- Compound gear in a toy car's wheel drive, between the motor and the second reduction. It turns freely on a fixed 2 mm steel pin.
- Datum: the face of the post that carries the pin; the opposite wall is 5.9 mm away.
- Driven by a 9-tooth acetal pinion, module 0.5, profile shift +0.3, with its axis 10.45 mm away, spanning -0.5 to 5.5 mm.
- Drives an acetal wheel of 35 teeth, module 0.5, shift -0.3, with its axis 10.95 mm away, spanning 3.0 to 5.5 mm.
- Reductions: about 3.7 to 1 on the way in, 3.9 to 1 on the way out.
- Up to 3,300 rpm and about 12 mN m, both directions.
- Grease for life, closed housing.
- Four a car, 400,000 a year.

The centres and ratios lead to 33 teeth for the wheel and 9 for the pinion, both of module 0.5. Both neighbours are acetal, so this gear is nylon, PA6, to avoid acetal rubbing on acetal.

Wheel and pinion are one moulding, so the torque crosses no joint. The pinion's teeth run the full 5.5 mm length and the wheel is built round their first 2.2 mm. That leaves 3.3 mm free, enough to cover the next wheel's 2.5 mm face. In the 5.9 mm gap the gear has 0.4 mm of end play.

The pinion carries the higher load: 12 mN m / 2.25 mm = about 5 N. It gets an outward shift of 0.3 module and filleted roots. The 2.12 mm bore runs on the 2 mm pin, with 0.7 mm of nylon left under the tooth roots.

The wheel's side runs close to the post, where a gate's stub would scrape. The gate therefore sits in a ring groove 0.5 mm deep.

CAD program (CadQuery, mm):

```python
"""First gear. z = 0 is the wheel's side toward the post, drawn 0.1 mm off the post's face; z runs toward the opposite wall."""

import math
import cadquery as cq

LEAD_IN = 0.3
PRESSURE_ANGLE, SHIFT, BACKLASH, ROOT_FILLET = 20.0, 0.3, 0.1, 0.35      # shift and fillet in modules
STAGES = [(9, 33, 0.5), (9, 35, 0.5), (9, 25, 0.7)]      # pinion, wheel, module
GEAR_FACES = (2.2, 2.5)
GEAR_BORE = 2.12
GATE_R, GATE_WELL = 5.2, (1.8, 0.5)      # a groove in each wheel's side, wide and deep, sinks the gate's vestige
FIRST_LENGTH = 5.5


def cos(degrees):
    return math.cos(math.radians(degrees))


def tan(degrees):
    return math.tan(math.radians(degrees))


def turned(profile):
    """A profile (r, z) revolved about z."""
    return cq.Workplane("XZ").polyline(profile).close().revolve(360, (0, 0, 0), (0, 1, 0))


def gear(stage, pinion, length):
    """Involute teeth with filleted roots and a tooth on +x. The wheel gives the backlash; under its base circle its flanks run parallel."""
    teeth, module = STAGES[stage][not pinion], STAGES[stage][2]
    shift, thinned = (SHIFT, 0) if pinion else (-SHIFT, BACKLASH)
    pitch = module * teeth / 2
    base, tip, root = pitch * cos(PRESSURE_ANGLE), pitch + module * (1 + shift), pitch - module * (1.25 - shift)
    middle = (base + tip) / 2

    def involute(r):
        a = math.acos(min(base / r, 1))
        return math.tan(a) - a

    def half(r):
        angle = (math.pi / 2 + 2 * shift * tan(PRESSURE_ANGLE) - thinned / module) / teeth + involute(pitch) - involute(r)
        return angle * (1 if pinion else max(base / r, 1))

    def at(r, k, side):
        a = k * math.tau / teeth + side * half(r)
        return r * math.cos(a), r * math.sin(a)

    profile = cq.Workplane("XY").moveTo(*at(root, 0, -1))
    for k in range(teeth):
        if k > 0:
            profile = profile.lineTo(*at(root, k, -1))
        profile = (
            profile
            .lineTo(*at(base, k, -1))
            .threePointArc(at(middle, k, -1), at(tip, k, -1))
            .lineTo(*at(tip, k, 1))
            .threePointArc(at(middle, k, 1), at(base, k, 1))
            .lineTo(*at(root, k, 1))
        )
    return (
        profile.close().extrude(length)
        .edges("|Z")
        .filter(lambda e: math.hypot(e.Center().x, e.Center().y) < root + 0.01)
        .fillet(ROOT_FILLET * module)
    )


def gate_well(face, way):
    (wide, deep), lean = GATE_WELL, 0.1
    return turned([(GATE_R - wide / 2, face), (GATE_R + wide / 2, face), (GATE_R + wide / 2 - lean, face + way * deep), (GATE_R - wide / 2 + lean, face + way * deep)])


stage = 1
length = FIRST_LENGTH
bore = GEAR_BORE

result = (
    gear(stage - 1, False, GEAR_FACES[stage - 1])
    .cut(gate_well(0, 1))
    .union(gear(stage, True, length))
    .cut(turned([(0, 0), (bore / 2 + 0.2, 0), (bore / 2, LEAD_IN), (bore / 2, length), (0, length)]))
)
```
